At each end of a steel welding fixture, an upper rail runs above a lower one. Two uprights join them, directly under the places where the work is clamped. Design the upright.

Both rails are 40 mm square steel tube with 3 mm walls, one straight above the other with their faces in line. The lower rail's top is 425 mm above the floor and the upper rail's underside is at 762 mm. The uprights stand 285 mm either side of the middle. Nothing may stick out past the rails' faces, where operators brush by.

The load is a person leaning on the upper rail, 1,000 N straight down. The clamps' own force does not reach this part. Indoors, with weld spatter. Each fixture has four, so 1,200 a year.

The gap between the rails is 762 − 425 = 337 mm, and that is the length. I use the same 40 × 40 × 3 mm tube as the rails. Its faces then lie flush with theirs and nothing projects, and one section serves them all.

The load would allow far less: 1,000 N on about 430 mm² of steel is 2.3 MPa. A thinner upright would save little and would leave a ledge on the rail to catch spatter.

S235 welds readily to the rails. The ends are sawn square and stay plain. Two walls of each end cross the rail's flat. The other two stand over its edges, which are rounded to 4 mm, and the weld fills the groove there. It is ground flush, so that no bead sticks out past the faces. There are no holes, so either end can go up. The saw's length stop sets the only dimension that matters: an upright cut long would bow the upper rail, on which the work is levelled.

CAD program (CadQuery, mm):

```python
"""Post: the upright, drawn lying along x with the origin at its middle; in the fixture x stands vertical."""

import cadquery as cq

FRAME_TOP = 802
RAIL = 40
TUBE_WALL = 3
APRON_TOP = 425

length = FRAME_TOP - RAIL - APRON_TOP
bore = RAIL - 2 * TUBE_WALL

outside = (
    cq.Workplane("YZ")
    .rect(RAIL, RAIL)
    .extrude(length / 2, both=True)
    .edges("|X")
    .fillet(TUBE_WALL + 1)
)
inside = (
    cq.Workplane("YZ")
    .rect(bore, bore)
    .extrude(length / 2, both=True)
    .edges("|X")
    .fillet(1)
)

result = outside.cut(inside)
```
